The driven wheels of our floor robot sit on one axle in a swivelling carrier that is open below. Design the piece that closes it and keeps the axle in.

Measure from the point where the swivel axis crosses the axle, 13 mm above the floor. The carrier's flat underside lies at axle height. It is a disc of 17.5 mm radius, cut off 12.3 mm to each side along the axle, with its inner wall faces at 10.8 mm. The wheel hubs begin at 12.5 mm. The axle's journals are 4 mm thick and turn in those walls. A bevel pinion on the axle, 13.2 mm across, reaches out to 9.9 mm. Two bosses for 2.2 mm screws stand 13.7 mm from the centre, square to the axle.

At stall the gears push the axle down with about 5.5 N. Keep at least 3 mm off the floor. Hair and grit will be about. 200,000 a year, fitted by hand from below.

Most of the cap can be a flat plate 1.4 mm thick, since only the pinion needs room. Over the pinion it bulges into a half cylinder of 7.4 mm inside radius, which leaves about 0.8 mm round the teeth. With a 1.2 mm wall the bulge reaches 8.6 mm down, so it clears the floor by 4.4 mm.

The bulge's end walls are 1.5 mm thick and carry half-round notches for a 4.2 mm bore. They complete the carrier's own notches and give the journals 0.2 mm of play. The 5.5 N is shared by two notches and two screws, so ABS is enough.

Clearance holes alone would let the cap slide along the axle toward a wheel hub, 0.2 mm away. Four small tapered pegs, 1.5 mm high, therefore enter between the carrier's walls and centre it before the screws go in. Everything draws straight up and down, so the mould needs no slides.

The part in CadQuery (millimetres):

```python
"""Carrier cap. Heights count from the floor: the origin is on the swivel axis, 13 mm below the brief's datum. The axle runs along y."""

import cadquery as cq

DRAFT = 1
THIN_WALL = 1.4
RIB = 1.2
PLAY = 0.2
SMALL_CLEAR = 2.5
WHEEL_D = 26
AXLE_Z = WHEEL_D / 2
JOURNAL_D = 4
CARRIER_R = 17.5
CARRIER_HALF = 12.3
CARRIER_SCREW_X = 13.7
HUMP_R = 7.4


def tapered_block(length, width, z0, z1):
    """The rectangle at z0, extruded to z1 and narrowing by its draft."""
    return cq.Workplane("XY", origin=(0, 0, z0)).rect(length, width).extrude(z1 - z0, taper=DRAFT)


def carrier_drum(to_z):
    return (
        cq.Workplane("XY", origin=(0, 0, AXLE_Z))
        .circle(CARRIER_R)
        .extrude(to_z - AXLE_Z, taper=DRAFT)
        .intersect(tapered_block(4 * CARRIER_R, 2 * CARRIER_HALF, AXLE_Z, to_z))
    )


def axle_cylinder(radius):
    return cq.Workplane("XZ", origin=(0, 0, AXLE_Z)).circle(radius).extrude(2 * CARRIER_HALF, both=True)


inner = CARRIER_HALF - THIN_WALL - 0.1
hump = axle_cylinder(HUMP_R + RIB).intersect(carrier_drum(0))
room = axle_cylinder(HUMP_R).intersect(tapered_block(2 * CARRIER_R, 2 * inner, AXLE_Z, 0))
screw_holes = (
    cq.Workplane("XY", origin=(0, 0, AXLE_Z))
    .pushPoints([(-CARRIER_SCREW_X, 0), (CARRIER_SCREW_X, 0)])
    .circle(SMALL_CLEAR / 2)
    .extrude(-THIN_WALL)
)
# Four keys that centre the cap between the carrier's walls
keys = (
    cq.Workplane("XY", origin=(0, 0, AXLE_Z))
    .rarray(20, 2 * (inner - 1.2), 2, 2)
    .circle(2.2 / 2)
    .extrude(1.5, taper=5)
)

cap = (
    carrier_drum(AXLE_Z - THIN_WALL)
    .union(hump)
    .cut(room)
    .cut(axle_cylinder((JOURNAL_D + PLAY) / 2))
    .cut(screw_holes)
    .union(keys)
)

result = cap
```
